Insulate the rear half of a chiller's cold bath, so that it gains little heat and gathers no dew.

Heights are from the underside of the bath floor.
- Bath wall: 129 × 281 mm outside with 21 mm corner radius. This part covers the half behind the middle of the long sides, where it meets the front half's insulation.
- It reaches from 0 up to the underside of the steel deck at 131 mm. The floor's edge stands 2 mm out from the wall over the lowest 1.5 mm.
- A 19 mm round boss sticks out 23 mm from the middle of the rear wall, 28 mm up. A pipe fitting screws into its end.
- Behind the bath, two hoses leave 24 mm of room; their soft 9 mm foam sleeves may be squeezed. At the sides there are 39 mm.
- Bath down to -15 °C, room at 22 °C and 50% humidity (dew point 11 °C).
- 400 a year.

Open foam would soak up moisture and then freeze, so I choose closed-cell EPDM foam. Moulded insulation would need a tool; sheet can be cut flat and bent warm over a form to follow the two corners.

Thickness is 20 mm, which fits the 24 mm behind the bath, though the hoses' sleeves are squeezed by about 4.5 mm. With foam at 0.04 W/mK and still air at 8 W/m²K, the skin is at 22 - 37 × 2 / (2 + 8) = 14.6 °C, above the dew point. The heat gained is about 59 W/m², or 3.0 W over 0.05 m².

The piece is 131 mm high, so it closes against the deck. Its ends are cut square at the middle of the bath and butt against the front half. It is glued to the wall, and the foam gives way over the floor's 2 mm edge.

One 19.2 mm hole lets the boss through. The boss ends 3 mm outside the foam, where the fitting can be screwed in.

The model, in FreeCAD:

```python
"""Rear jacket. z = 0 is the surface that the chiller stands on; the underside of the bath floor is at z = 427."""

import FreeCAD as App
import Part
from FreeCAD import Vector

Y, Z = Vector(0, 1, 0), Vector(0, 0, 1)
HEIGHT = 559
T = 1
SHELF_Z = 407
BATH_W = 127
BATH_L = 279
BATH_R = 20
BATH_Y = 233
FOAM = 20
BATH_Z, BATH_TOP = SHELF_Z + FOAM, HEIGHT - T  # its rim is welded to the deck all round
BATH_REAR = BATH_Y + BATH_L / 2 + T
RETURN_Z = 455
BOSS_D = 19


def at(point, axis=Z):
    """The place of a piece whose own z axis points along axis."""
    return App.Placement(point, App.Rotation(Z, axis))


def pierce(shape, places, d, reach=3):
    """Round holes through the sheet at each place."""
    for place in places:
        hole = Part.makeCylinder(d / 2, 2 * reach, Vector(0, 0, -reach))
        shape = shape.cut(hole.transformed(place.toMatrix()))
    return shape


RETURN_BOSS = at(Vector(0, BATH_REAR, RETURN_Z), -Y)


def bath_block(offset, z):
    """A round-cornered block from z up to the deck, at a distance outside the bath's wetted wall."""
    width, length = BATH_W + 2 * offset, BATH_L + 2 * offset
    height = BATH_TOP - z
    block = Part.makeBox(width, length, height, Vector(-width / 2, BATH_Y - length / 2, z))
    corners = [e for e in block.Edges if e.BoundBox.ZLength > height / 2]
    return block.makeFillet(BATH_R + offset, corners)


def bath_band(inside, outside, z):
    """A band round the bath from z up to the deck, between two distances from its wetted wall."""
    return bath_block(outside, z).cut(bath_block(inside, z))


rear_half = Part.makeBox(2 * BATH_W, BATH_L, HEIGHT, Vector(-BATH_W, BATH_Y, 0))

jacket = bath_band(T, T + FOAM, BATH_Z).common(rear_half)
jacket = pierce(jacket, [RETURN_BOSS], BOSS_D + 0.2, 2 * FOAM)

result = jacket
Part.show(result)
```
